Visible cover over the turntable of a camera head; it turns with the head and hides a coil of leads. Datum: pan axis, floor z = 0, y negative toward the arm.

- The fixed base ends at z = 61.5, with a lip of 73.5 mm radius up to z = 64. Never touch it, and keep dust from falling straight in.
- Four M3 threads lie on an 80 mm circle at 45 degrees, under a tray whose ears end at z = 78.8. The cover clamps these ears.
- The coil needs 12 mm above z = 78.8, out to 35 mm radius.
- A fixed tube ends at z = 90 in the middle. The thinnest lead, 1.8 mm, must not slip over it.
- The arm's shell adjoins at y = -57 up to z = 82, then leans outward; the arm's own cover starts at z = 97.
- The camera swings above z = 95, from y = -47 inward.
- Satin black, 150 a year.

The curved skin has to blend into a leaning arm, and 150 a year do not justify a mould. It is printed in PA12 powder with a 2 mm wall, then filled and painted.

The outside radius is 77 mm, so the inside clears the base lip by 1.5 mm. The skirt comes down to z = 62.5: 1 mm above the base, and 1.5 mm below the lip's top. Dust has to turn a corner, and nothing rubs.

The top is at z = 93 and its underside at 91. That gives the coil 12.2 mm, and leaves 1 mm over the fixed tube, too narrow for a 1.8 mm lead. The rim is bevelled 12 x 10 mm.

Four bosses reach down to the tray's ears. Their 6.5 mm bores sink the screw heads and leave a 2 mm floor to clamp on. The wall round the bores is 1.5 mm, so the bosses are 9.5 mm across and clear the coil's room by 0.25 mm. With the skin's 2 mm they would be 10.5 mm across and come to 34.75 mm from the pan axis, 0.25 mm inside that room. A short upstand meets the arm's cover with a 0.4 mm seam.

The model, in CadQuery:

```python
"""Turntable cover."""

from math import cos, radians, tan
import cadquery as cq

TABLE_R, TABLE_BOTTOM, TABLE_TOP, TABLE_BEVEL = 77, 62.5, 93, (12, 10)
ARM_LEAN, ARM_WIDTH, ARM_FACE, ARM_FOOT = 20, 80, 57, (-73, 66)
ARM_BEVEL, ARM_SIDE, ARM_BLEND, ARM_EDGE = 9, 23, 4, 3
SEAM, SEAM_Y, SEAM_FOOT = 0.4, -57, 97
COVER_CIRCLE, COVER_BORE = 80, 6.5
WALL = 2
BOSS_FLOOR = 2
BOSS_WALL = 1.5  # thinner than the skin, so that the bosses stay out of the coil's room
CAP_END = -49
FLANGE_TOP = 10
PAN_SEAT = 12
COIL_FLOOR = 0.8
HUB_THICK = 7
CLEAR = {2: 2.4, 3: 3.4, 4: 4.5, 6: 6.6}
PAN_FACE = PAN_SEAT - CAP_END
HUB_BOTTOM = PAN_FACE + FLANGE_TOP
HUB_TOP = HUB_BOTTOM + HUB_THICK
COIL_BOTTOM = HUB_TOP + COIL_FLOOR


def arm_y(z, depth=0):
    """The arm's outer face at height z, or a line that lies depth inboard of it."""
    return ARM_FOOT[0] + depth - (z - ARM_FOOT[1]) * tan(radians(ARM_LEAN))


def arm_z(y, depth=0):
    return ARM_FOOT[1] + (ARM_FOOT[0] + depth - y) / tan(radians(ARM_LEAN))


def arm_body(wall):
    """The foot of the leaning arm, up to a little above the cover's seam."""
    low, high = TABLE_BOTTOM - 7, SEAM_FOOT + 10
    half, face, skin = ARM_WIDTH / 2 - wall, ARM_FACE / 2 - wall / 3, wall / cos(radians(ARM_LEAN))
    slope = ARM_BEVEL / (ARM_BEVEL - 1)
    side, inner = ARM_SIDE - 1.5 * wall, ARM_SIDE + ARM_BEVEL - skin
    right = [
        (face, skin),
        (half, ARM_BEVEL + wall / 2),
        (half, side + wall * slope),
        (ARM_WIDTH / 2 - (inner - side) / slope, inner),
    ]
    outline = right + [(-x, y) for x, y in reversed(right)]
    points = [cq.Vector(x, arm_y(low) + y, low) for x, y in outline]
    section = cq.Face.makeFromWires(cq.Wire.makePolygon(points, close=True))
    if not wall:
        section = section.fillet2D(ARM_EDGE, cq.Workplane(obj=section).vertices("<Y").vals())
    lean = cq.Vector(0, arm_y(high) - arm_y(low), high - low)
    return cq.Workplane(obj=cq.Solid.extrudeLinear(section, lean))


def table_body(wall):
    rim = (TABLE_R - wall, TABLE_TOP - TABLE_BEVEL[1] - wall / 2)
    crown = (TABLE_R - TABLE_BEVEL[0] - wall / 3, TABLE_TOP - wall)
    return (
        cq.Workplane("XZ")
        .polyline([(0, TABLE_BOTTOM - 12), (rim[0], TABLE_BOTTOM - 12), rim, crown, (0, crown[1])])
        .close()
        .revolve(360, (0, 0, 0), (0, 1, 0))
        .edges("%CIRCLE and (not <Z)")
        .fillet(2)
    )


def head_body():
    table, arm = table_body(0), arm_body(0)

    def on_both(edge):
        middle = cq.Vertex.makeVertex(*edge.positionAt(0.5).toTuple())
        return max(body.val().distance(middle) for body in (table, arm)) < 0.001

    return table.union(arm).edges().filter(on_both).fillet(ARM_BLEND)


def cover_region(gap):
    """The share of the skin that belongs to the turntable cover."""
    top = SEAM_FOOT - gap
    return (
        cq.Workplane("YZ")
        .polyline([
            (SEAM_Y + gap, TABLE_BOTTOM),
            (2 * TABLE_R, TABLE_BOTTOM),
            (2 * TABLE_R, top),
            (arm_y(top, ARM_SIDE - 1) + gap, top),
            (SEAM_Y + gap, arm_z(SEAM_Y, ARM_SIDE - 1)),
        ])
        .close()
        .extrude(2 * TABLE_R, both=True)
    )


bosses = (
    cq.Workplane("XY", origin=(0, 0, COIL_BOTTOM))
    .polarArray(COVER_CIRCLE / 2, 45, 360, 4)
    .circle(COVER_BORE / 2 + BOSS_WALL)
    .extrude(TABLE_TOP - COIL_BOTTOM - 1)
)

cover = (
    head_body()
    .cut(table_body(WALL))
    .cut(arm_body(WALL))
    .intersect(cover_region(SEAM / 2))
    .union(bosses)
    .copyWorkplane(cq.Workplane("XY", origin=(0, 0, TABLE_TOP)))
    .polarArray(COVER_CIRCLE / 2, 45, 360, 4)
    .cboreHole(CLEAR[3], COVER_BORE, TABLE_TOP - COIL_BOTTOM - BOSS_FLOOR, TABLE_TOP - COIL_BOTTOM)
)

result = cover
```
